Design the fin that hangs a thruster pod under a survey boat and touches bottom before the propeller does. Measure from the pod's axis and the nose's tip, which here means the point on the axis 94 mm ahead of the nose's base.

- Hull holder: mouth 70 mm from the axis. It clamps a flat tongue 5 mm thick, 30 to 45 mm deep, up to 75 mm long fore and aft.
- Nose: 93 mm long, as its blunt prongs end 1 mm short of that point; 50 mm across at its base. It straddles the fin in a 5.05 mm slot whose floor is 74 mm behind the tip. Two M4 screws cross it, 30 and 60 mm behind the tip.
- Turning can, 50 mm across, from 104 mm behind the tip; propeller 104 mm across, around 230 mm behind it.
- A 7 mm cable leaves the nose on the hull side and must be tied behind the fin.
- Free side: 110 to 155 mm from the axis.

Loads: 115 N thrust, 2.05 N m motor torque, and turns at 4 m/s with water 20 degrees off the bow. Salt water and sand; 150 a year.

One flat plate can be tongue, strut and skid, so I rout it from 5 mm phenolic laminate. In the turn the free lobe takes about 88 N, 146 mm from the holder. With motor torque and the other side loads that is about 17.7 N m on a 61 x 5 mm section, or 70 MPa in bending. Plain plastic would yield.

The short lobe ends 109 mm from the axis, so 39 mm sits in the holder. The long lobe sweeps aft and reaches 127 mm, 75 mm beyond the propeller's circle. It passes the turning can with about 5 mm to spare.

A notch 51 mm wide sits on the nose's slot floor and takes forward thrust directly; the two 4.1 mm holes fit the cross screws closely. The trailing edge beside the nose is straight, so the cable can lie along it, with a 4.5 mm hole for the tie. The outline's edges are rounded to 1.5 mm, which leaves a 2 mm flat in the notch: 1.3 MPa under full thrust.

CAD program (build123d, mm):

```python
"""Fin."""

from build123d import *

M4_FITTED = 4.1
FIN_T = 5
FIN_EDGE_R = 1.5
NOTCH_X, NOTCH_Y, NOTCH_R = 25.5, -74, 3.2
HEEL = (-60, -71.5)  # the cable lies along the edge from here to the notch
HEEL_NOTCH_Y = -80
FIN_CORNERS = [  # x, y, radius
    (0, 0.5, 20),
    (-56, 3, 320),
    (-91, -0.5, 48),
    (-122, -15.5, 14.5),
    (-80, -47, 210),
    (*HEEL, 8),
    (-NOTCH_X, HEEL_NOTCH_Y, 2),
    (-NOTCH_X, NOTCH_Y, NOTCH_R),
    (NOTCH_X, NOTCH_Y, NOTCH_R),
    (NOTCH_X, -93, 5),
    (38.5, -120, 18),
    (63, -152.5, 600),
    (101, -219, 16.5),
    (127.5, -190, 34),
    (125, -145, 170),
    (86.5, -50.5, 160),
]
CROSS_HOLES = (30, 60)  # behind the nose's tip
TIE_HOLE, TIE_HOLE_D = (-37.5, -71.5), 4.5


def corner(sketch, x, y):
    """The sketch's vertex nearest to a point."""
    return sketch.vertices().sort_by_distance((x, y, 0))[0]


def rounded_polygon(corners):
    with BuildSketch() as outline:
        Polygon(*[(x, y) for x, y, _ in corners], align=None)
        for x, y, radius in corners:
            fillet(corner(outline, x, y), radius)
    return outline.sketch


with BuildPart() as fin:
    extrude(rounded_polygon(FIN_CORNERS), amount=FIN_T / 2, both=True)
    fillet(fin.edges().group_by(Axis.Z)[0] + fin.edges().group_by(Axis.Z)[-1], FIN_EDGE_R)
    with Locations(*[(0, -aft) for aft in CROSS_HOLES]):
        Hole(M4_FITTED / 2)
    with Locations(TIE_HOLE):
        Hole(TIE_HOLE_D / 2)

result = fin.part
```
